This part carries a robot arm's slewing bearing and leads 70 N m of tilting moment and 130 N of weight into the vehicle's deck; it also holds the grease round the worm wheel. Measure from the turning axis and the top of the floor plate it stands on. The bearing (bore 35, outside 95 mm) sits at 7 mm; its inner ring stands still and has eight M4 threads on a 45 mm circle, while the outer ring turns from 66.5 mm diameter outward. The wheel is 112 mm across, with teeth from 8.5 to 20.5 mm. Four steel inserts, shank 10 and head 13 × 2.5 mm, take the deck bolts on a 72 mm circle, at 45° to x and y. The plate offers two 4 mm dowels at x = ±36 and screw holes at x = ±30, y = ±42. At x = 42 stands the worm's housing, with a 1.5 mm foam seal. Two 5 mm looms run from the centre out to ±y. Yearly need: 20.

One piece does both jobs, so bearing seat and grease pan can't leak at a joint. It is milled from 6061-T6 plate, underside and holes first, then pan, seat and spigot.

A 34.95 mm spigot, 2 mm high, centres the bearing. The seat is 58 mm across and only 0.5 mm above the pan's 6.5 mm floor, which keeps the turning outer ring clear. Eight countersunk M4 holes from below clamp the inner ring.

The inserts' heads lie in 13.5 mm recesses, so each deck bolt pulls the floor down through a full shoulder. The recesses are 2.5 mm deep, and the heads end level with the floor.

The rim has a 115 mm bore, 1.5 mm outside the wheel, and rises to 21 mm, just above the teeth. It is cut flat at x = 41, which squeezes the foam from 1.5 to 1 mm. A groove 5.4 mm wide and 5.5 mm high under the pan takes the looms and leaves a 1 mm roof, so they never meet the grease.

CAD program (build123d, mm):

```python
"""Pedestal. Carries the bearing's inner ring. Its flange is the wheel's half of the grease bath; the looms lie in a tunnel under it."""

from math import cos, radians, sin
from build123d import *

RUN = 0.05
LEAD_IN = 0.5
CLEAR = {2.5: 2.9, 3: 3.4, 4: 4.5, 5: 5.5, 6: 6.6}
SINK = 2.24  # ISO 10642 head, in diameters
PEG, PEG_FIT = (4, 10), 0.02  # ISO 2338 dowels; their holes are reamed so much under size to grip, and over size to slip
FLOOR_T = 5
CENTRE_PCD = 72
INSERT_D = 10
INSERT_HEAD = (13, 2.5)
INSERT_ROOM = 13.5
SLEW_BORE = 35
SLEW_Z = 12
SLEW_INNER = 45
SLEW_BOLTS = 8
PEDESTAL_D, PEDESTAL_WELL, PILOT_H, TUNNEL = 58, 30, 2, (5.4, 5.5)  # tunnel: wide and high
PAN_D, PAN_BORE, PAN_T, PAN_H, PAN_CHORD, PAN_SCREW, PAN_PEG = 120, 115, 6.5, 21, 41, (30, 42), 36  # the pedestal's flange and rim


def polar(radius, angle):
    return radius * cos(radians(angle)), radius * sin(radians(angle))


def circle_of(diameter, count, start=0):
    return [polar(diameter / 2, start + 360 * k / count) for k in range(count)]


def facing(at, way, x_way=None):
    """A place whose z looks along way."""
    return Plane(origin=at, x_dir=x_way, z_dir=way).location


def half_section(*corners):
    """The sketch of a round piece, from (diameter, z) corners."""
    with BuildSketch(Plane.XZ) as half:
        Polygon(*[(d / 2, z) for d, z in corners], align=None)
    return half.sketch


def drilled(d, depth):
    return Solid.make_cylinder(d / 2, depth, Plane.XY.offset(-depth))


def bored(d, depth, mouth=None):
    """A hole with a 90 degree mouth: a lead-in, or a countersink."""
    mouth = mouth or d + 2 * LEAD_IN
    cone = (mouth - d) / 2
    return drilled(d, depth).fuse(Solid.make_cone(d / 2, mouth / 2, cone, Plane.XY.offset(-cone)))


def sunk(m, depth):
    return bored(CLEAR[m], depth, SINK * m)


DOWN = (0, 0, -1)
LOW = (Align.CENTER, Align.CENTER, Align.MIN)
CUT = Mode.SUBTRACT
CENTRE_HOLES = circle_of(CENTRE_PCD, 4, 45)
INNER_HOLES = circle_of(SLEW_INNER, SLEW_BOLTS, 180 / SLEW_BOLTS)
PAN_HOLES = [(s * PAN_SCREW[0], t * PAN_SCREW[1]) for s in (-1, 1) for t in (-1, 1)]
PAN_PEGS = [(s * PAN_PEG, 0) for s in (-1, 1)]
PEG_FREE = PEG[0] + PEG_FIT

seat, spigot, c = SLEW_Z - FLOOR_T, SLEW_BORE - RUN, LEAD_IN
with BuildPart() as pedestal:
    revolve(half_section((PEDESTAL_WELL, 0), (PAN_D, 0), (PAN_D, PAN_H), (PAN_BORE, PAN_H), (PAN_BORE, PAN_T), (PEDESTAL_D, PAN_T),
                         (PEDESTAL_D, seat), (spigot, seat), (spigot, seat + PILOT_H - c),
                         (spigot - 2 * c, seat + PILOT_H), (PEDESTAL_WELL, seat + PILOT_H)), Axis.Z)
    with Locations((PAN_CHORD, 0)):
        Box(PAN_D, PAN_D, PAN_H, align=(Align.MIN, Align.CENTER, Align.MIN), mode=CUT)  # the worm block's gasket bears on this face
    Box(TUNNEL[0], 2 * PAN_D, TUNNEL[1], align=LOW, mode=CUT)
    with Locations(*[facing((x, y, 0), DOWN) for x, y in INNER_HOLES]):
        add(sunk(4, seat), mode=CUT)
    with Locations(*[facing((x, y, 0), DOWN) for x, y in PAN_PEGS]):
        add(bored(PEG_FREE, PAN_T), mode=CUT)
    with Locations(*[(x, y, PAN_T) for x, y in CENTRE_HOLES]):
        add(drilled(INSERT_ROOM, INSERT_HEAD[1]), mode=CUT)
        add(drilled(INSERT_D, PAN_T), mode=CUT)
    with Locations(*PAN_HOLES):
        Hole(4 / 2)

result = pedestal.part
```
